Two upright plates carry the crankshaft bearings of a small press drive. A block spaces them at the front; at the back they need one more support. The datum is the crankshaft's axis.

- **Plates:** 24 mm apart, the same as the front block, so that the bearings stay in line.
- **Place:** 48 mm behind the axis, at its height.
- **Screw:** one M6 screw passes from the right plate into a thread in the left one. It clamps with about 10 kN.
- **Moving parts:** the connecting rod's strap sweeps to 36.5 mm behind the axis.
- **Edge:** the right plate ends 59 mm behind the axis.
- **Assembly:** the part is stood on the left plate before the right one is lowered on.
- **Conditions:** indoors and dry.
- **Quantity:** 1,500 a year.

The screw would pull the unsupported plates together and tilt the bearings, so a plain tube takes its clamping force. It is 24 mm long, equal to the front block.

The outside diameter is 16 mm. Its front then lies 40 mm behind the shaft, 3.5 mm clear of the sweeping strap, and its back 3 mm inside the plate's edge. The width also lets it stand by itself during assembly. With 0.4 mm chamfers, the end faces bear 10,000 / 147 = 68 N/mm², which mild steel plates take without marking.

The bore is 6.6 mm, free for the M6 screw.

Nothing here needs a strong alloy. Free-cutting steel 11SMnPb30 is turned and parted from bar with square ends, then zinc-plated.

The model, in FreeCAD:

```python
"""Frame pillar. It stands on the left plate at z = 0, and z points to the right plate. Its own axis is x = y = 0, 48 mm behind the crankshaft's."""

import FreeCAD as App
import Part
from FreeCAD import Vector

PIN_LEAD = 0.4
FRAME_GAP = 24
PILLAR_D = 16
CLEAR = {2: 2.4, 3: 3.4, 4: 4.5, 5: 5.5, 6: 6.6}


def make_rod(d, length, lead):
    rod = Part.makeCylinder(d / 2, length)
    rims = [e for e in rod.Edges if isinstance(e.Curve, Part.Circle)]
    return rod.makeChamfer(lead, rims)


d = PILLAR_D
length = FRAME_GAP

part = make_rod(d, length, PIN_LEAD)
hole = Part.makeCylinder(CLEAR[6] / 2, length + 2, Vector(0, 0, -1))

result = part.cut(hole)
Part.show(result)
```
